Needed: 1,200 small sliding pieces a year, eight for each lift truck. They keep the mast's moving stages from shifting sideways.

Each sits in the end of a roller stub, in a round pocket 25 mm in diameter and 10 mm deep, with an M5 thread in the middle of its floor. The steel roller that turns on the stub stands 0.5 mm out beyond the pocket's rim, and its side must not touch the rail either. The face of a steel rail stands 13 mm from the pocket's floor. Shims of about 0.7 mm go under the piece, to leave 0.3 mm of free play to the rail.

On a 6 % side slope, with the load 50 mm off centre, one piece presses on the rail with up to 4 kN while it slides at 80 mm/s. The rail is unhardened and greased, and it must not be scored. Worn pieces must be replaceable.

The piece must wear before the rail does, so it is phosphor bronze, turned from bar. Its height follows from the stack: 13 mm less 0.7 mm of shims and 0.3 mm of play leaves 12 mm. It then stands 2.7 mm proud of the pocket, but only 2.2 mm proud of the roller's side. It can wear by those 2.2 mm, and must be replaced before the roller rubs on the rail.

At 24.9 mm diameter it drops into the 25 mm pocket, whose wall takes the sliding drag. One M5 cap screw holds it. The screw's head sits in a 10 mm well whose floor is 4 mm thick, so it lies 3 mm below the sliding face and stays clear of the rail for the whole wear.

The outer edge tapers to 22 mm at the face, so that it rides over grease and small steps. The ring that remains has 302 mm², and 4 kN on it makes 13 MPa.

CAD program (build123d, mm):

```python
"""Thrust pad."""

import math
from build123d import *

THRUST_PAD, PAD_WELL = dict(outside=[(23.9, 0), (24.9, 0.5), (24.9, 11), (22, 12)]), (10, 4)
RIGHT = (1, 0, 0)
AFT = (0, 1, 0)
UP = (0, 0, 1)
CUT = Mode.SUBTRACT


def oblong(us, vs, r=0):
    return [(us[0], vs[0], r), (us[1], vs[0], r), (us[1], vs[1], r), (us[0], vs[1], r)]


def outline(corners):
    """A face through corners (u, v) or (u, v, fillet radius)."""
    points = [Vector(c[0], c[1]) for c in corners]
    edges, ends = [], []
    for k, (p, corner) in enumerate(zip(points, corners)):
        r = corner[2] if len(corner) > 2 else 0
        a, b = (points[k - 1] - p).normalized(), (points[(k + 1) % len(points)] - p).normalized()
        half = math.acos(max(-1, min(1, a.dot(b)))) / 2
        ends.append((p + a * (r / math.tan(half)), p + b * (r / math.tan(half))))
        if r:
            edges.append(Edge.make_three_point_arc(ends[k][0], p + (a + b).normalized() * (r / math.sin(half) - r), ends[k][1]))
    edges += [Edge.make_line(ends[k - 1][1], ends[k][0]) for k in range(len(points)) if (ends[k - 1][1] - ends[k][0]).length > 1e-6]
    face = Face(Wire.combine(edges)[0])
    return face if face.normal_at().Z > 0 else -face


def facing(at, way):
    """The place at a point whose z axis points along way."""
    return Plane(at, x_dir=AFT if abs(Vector(way).X) > 0.9 else RIGHT, z_dir=way).location


def bosses(d, spots, way, length, mode=Mode.ADD):
    with Locations(*[facing(p, way) for p in spots]):
        Cylinder(d / 2, length, align=(Align.CENTER, Align.CENTER, Align.MIN), mode=mode)


def holes(d, spots, way, depth, countersink=0):
    bosses(d, spots, way, depth, CUT)
    if countersink:
        with Locations(*[facing(p, way) for p in spots]):
            Cone(countersink / 2, d / 2, (countersink - d) / 2, align=(Align.CENTER, Align.CENTER, Align.MIN), mode=CUT)


def half_section(outside, bore=()):
    """The sketch that is revolved about z, from (diameter, z) lists; a bore may be blind at its high end."""
    low, high = outside[0][1], outside[-1][1]
    inner = list(bore) or [(0, low), (0, high)]
    if inner[-1][1] < high:
        inner += [(0, inner[-1][1]), (0, high)]
    return Plane.XZ * outline([(c[0] / 2, *c[1:]) for c in [*outside, *inner[::-1]]])


def turned(outside, bore=(), grooves=(), recesses=()):
    revolve(half_section(outside, bore), Axis.Z)
    for d, z0, z1 in grooves:
        revolve(Plane.XZ * outline(oblong((d / 2, d), (z0, z1))), Axis.Z, mode=CUT)
    for d, z0, z1 in recesses:
        holes(d, [(0, 0, z0)], UP, z1 - z0)


with BuildPart() as pad:
    turned(**THRUST_PAD)
    holes(PAD_WELL[0], [(0, 0, PAD_WELL[1])], UP, 10)
    holes(5.5, [(0, 0, 0)], UP, PAD_WELL[1])

result = pad.part
```
